Four guide wheels keep a valve's carriage straight between the side walls of its case. Each needs a pin to turn on; that makes 1,200 a year.

The wheel lies flat in a slot at the corner of the carriage plate. The plate is 16 mm thick, and the slot runs from 3.9 to 12.1 mm above its back. A 6 mm hole (H7) passes through both cheeks. In the slot are a 1 mm shim and the wheel's ball bearing, 6 mm bore and 6 mm wide, whose upper face is 11 mm above the back.

Only 1 mm is free between the plate's back and the case, and the gate's side should stay flush. The push link can press one wheel sideways with 175 N. The pin must come out for service. It sees high vacuum and bakes at 150 °C.

With 1 mm free behind the plate there is no good place for a head, so the pin is plain and exactly as long as the plate is thick, 16 mm. Something inside the slot has to hold it. A groove 11 mm from its lower end takes a DIN 6799 clip between bearing and upper cheek. The clip is caught both ways with about 0.4 mm of play, and once it is off the pin slides out.

The diameter is 5.99 mm, so it slips through bearing and cheeks by hand. The groove is 5 mm across and 0.75 mm wide for the 0.7 mm clip.

As a beam over the 8.2 mm slot, the pin sees 175 × 8.2 / 4 ≈ 360 N mm. Even if all of that fell on the groove it would be 29 MPa, little for 17-4PH. It is turned from bar, with 0.6 mm chamfers to find the holes.

CAD program (FreeCAD, mm):

```python
"""Corner pin."""

import FreeCAD as App
import Part
from FreeCAD import Vector

BACK_T = 16
WHEEL_T = 6
PIN = 6
AXLE_D = PIN - 0.01  # g6: slides through the bearing and the carriage plate's H7 holes
CORNER_Z = 8
HEAD_D = 9
E_GROOVE_D = 5
E_GROOVE_W = 0.75
CORNER_GROOVE = CORNER_Z + WHEEL_T / 2


def ring(outside, bore, length):
    piece = Part.makeCylinder(outside / 2, length)
    return piece.cut(Part.makeCylinder(bore / 2, length))


def make_dowel(d, length):
    dowel = Part.makeCylinder(d / 2, length)
    rims = [e for e in dowel.Edges if isinstance(e.Curve, Part.Circle)]
    return dowel.makeChamfer(d / 10, rims)


pin = make_dowel(AXLE_D, BACK_T)
z = CORNER_GROOVE

groove = ring(HEAD_D, E_GROOVE_D, E_GROOVE_W).translated(Vector(0, 0, z))

result = pin.cut(groove)
Part.show(result)
```
